- Carries a battery connector on a drone's rear leg, where the crew plugs in a pack by hand.
- Datum: the leg's axis. The leg is a 19.05 mm tube and may not be drilled here.
- Other fittings leave 86 mm of the leg free.
- Connector: each half is 16 × 32 mm in section and 30 mm long. The fixed half is bonded in, with its 32 mm side along the leg. The loose half enters from the rear, square to the leg.
- The mating faces should be sheltered from knocks and direct rain.
- Load: a hand pull of up to 100 N on the plug, toward the rear.
- Outdoor use. Yearly need: 120.

A clamp and a connector box in one piece, at 120 a year, suits powder-printed PA12: no tool, and the slit and crossing bores cost nothing extra.

The box is 46 × 40 × 54 mm. A slit of 1.2 mm and one M3 screw through a lug close it on the leg, so the tube stays undrilled. The connector's window is 16.6 × 32.6 mm, 0.6 mm over size for adhesive and printing scatter. It is centred about 22 mm from the leg's axis, which leaves 4.5 mm of nylon beside the tube and 2.9 mm outside.

A 100 N pull there tries to turn the housing with 2.2 N m. With 1 kN in the screw and friction of 0.2, the grip is about 0.2 × 2 × 1,000 × 0.0095 = 3.8 N m. Nylon creeps, so this needs a test.

That 1 kN sets the lug's size: 18 mm across the slit and 20 mm high. Each side of the slit is 8.4 mm thick, and the screw stands 4.5 mm from the box: 1,000 × 4.5 / (20 × 8.4² / 6) = 19 MPa, where PA12 bears about 48. A lug of 10 mm by 14 mm, with sides of 4.4 mm, would see 100 MPa. It would allow only 480 N in the screw and a grip of 1.8 N m, less than the 2.2 N m of the pull. The screw is an M3 × 25 with a washer at each end: lug, two washers of 0.5 mm and a 4 mm lock nut take up 23 mm.

The window runs right through the 40 mm depth, so the mating faces can lie inside. Large chamfers take off the outer corners.

The model, in build123d:

```python
"""Plug housing."""

from build123d import *

CLEAR = {2.2: 2.6, 3: 3.4, 4: 4.5}  # clearance holes
LEAD_IN = 0.5
LEG_D = 19.05
FITTING_D, FITTING_SLIT = 25, 1.2
PLUG_BOX = (46, 40, 54)
PLUG_X = 22
PLUG_SIZE = (16, 32)
PLUG_SCREW_X = -17
PLUG_LUG = (16, 18, 20)  # it bears 1 kN in the screw
PLUG_PLAY = 0.6


def half_section(outside, inside=None, axis="Z"):
    """Half the section of a turned piece, from its (radius, length) points."""
    points = [*outside, *reversed(inside or [(0, outside[0][1]), (0, outside[-1][1])])]
    with BuildSketch(Plane.XZ) as section:
        with BuildLine():
            Polyline(*[(r, z) if axis == "Z" else (z, r) for r, z in points], close=True)
        make_face()
    return section.sketch


def clamp_bore(d, length):
    """About z, with a lead-in at both ends."""
    r, end = d / 2, length / 2
    with BuildPart() as bore:
        revolve(half_section([(r + 2 * LEAD_IN, -end), (r, 2 * LEAD_IN - end), (r, end - 2 * LEAD_IN), (r + 2 * LEAD_IN, end)]), Axis.Z)
    return bore.part


def seat(at, out):
    """A place whose z points out of the work."""
    return Location(Plane(origin=at, z_dir=out))


with BuildPart() as housing:
    with Locations((PLUG_BOX[0] / 2 - FITTING_D / 2, 0, 0)):
        Box(*PLUG_BOX)
    chamfer(housing.edges().filter_by(Axis.Y).group_by(Axis.X)[-1], 8)
    chamfer(housing.edges().filter_by(Axis.Z).group_by(Axis.X)[0], 11)
    with Locations((PLUG_SCREW_X + 3, 0, 0)):
        Box(*PLUG_LUG)
    add(clamp_bore(LEG_D, PLUG_BOX[2]), mode=Mode.SUBTRACT)
    with Locations((PLUG_X + PLUG_PLAY / 2, 0, 0)):
        Box(PLUG_SIZE[0] + PLUG_PLAY, PLUG_BOX[1], PLUG_SIZE[1] + PLUG_PLAY, mode=Mode.SUBTRACT)
    Box(30, FITTING_SLIT, PLUG_BOX[2], align=(Align.MAX, Align.CENTER, Align.CENTER), mode=Mode.SUBTRACT)
    with Locations(seat((PLUG_SCREW_X, 0, 0), (0, 1, 0))):
        Hole(CLEAR[3] / 2)

result = housing.part
```
